Heater current enters a vacuum vessel through a feedthrough with a KF25 flange (ISO 2861), and this part carries that flange below the vessel's bottom plate; 40 are needed a year. The port's axis is upright, the sealing face looks down and lies 30 below the plate's underside, and a standard centring ring, O-ring and two-jaw clamp make the joint, with the clamp reaching 6 above the face. Six pins in ceramic shrouds of 5 stand on a circle of 16 and pass up through the part into the vessel; the plate runs at an estimated 120 °C, and the joint must be leak-tight with 1 bar outside and an estimated 27 mbar within.

The standard fixes the lower end: a flange of 40 with a rim of 3, a recess of 26.2 x 2.5 for the centring ring, and a back that slopes at 15°, on which the clamp's jaws draw the joint together.

The rest follows from the pins. Across their shrouds they measure 16 + 5 = 21, so a bore of 24 leaves 1.5 all round. The neck is 28 outside, which makes its wall 2.

The stub is 34 long. Four of these stand in a socket in the plate, which holds it in place for welding, and 30 bring the face to its level. That leaves 24 between clamp and plate for fitting the jaws.

I turn flange and neck in one piece from 304L bar, in two chuckings, so the weld to the plate is the only seam. The low-carbon grade suits that weld.

The model, in build123d:

```python
"""KF25 stub."""

from build123d import *

SOCKET = 4
KF = {16: (30, 17.2, 20, 16), 25: (40, 26.2, 28, 24), 40: (55, 41.2, 44.5, 40)}  # ISO 2861: outside, recess, tube, bore
KF_RIM = 3
KF_RECESS = 2.5
KF_SLOPE = 0.268
STUB = 30


def raised(spots, z):
    return [spot * Pos(0, 0, z) for spot in spots]


HERE = [Location()]


def rod(d, low, high, at=HERE, mode=Mode.ADD):
    with Locations(*raised(at, (low + high) / 2)):
        Cylinder(d / 2, abs(high - low), mode=mode)


def bore(d, low, high, at=HERE):
    rod(d, low, high, at, Mode.SUBTRACT)


def turn(*profile, at=HERE, mode=Mode.ADD):
    """Revolves a profile of (radius, z)."""
    with BuildSketch(Plane.XZ) as section:
        Polygon(*profile, align=None)
    with Locations(*at):
        add(revolve(section.sketch, Axis.Z, mode=Mode.PRIVATE), mode=mode)


def kf_flange(size, length, at=HERE):
    """A solid KF flange and its neck: the face is on z = 0 and looks to -z."""
    outside, recess, tube, _ = (d / 2 for d in KF[size])
    turn((0, KF_RECESS), (recess, KF_RECESS), (recess, 0), (outside, 0), (outside, KF_RIM), (tube, KF_RIM + KF_SLOPE * (outside - tube)), (tube, length), (0, length), at=at)


size = 25

with BuildPart() as stub:
    kf_flange(size, STUB + SOCKET)
    bore(KF[size][3], 0, STUB + SOCKET)

result = stub.part
```
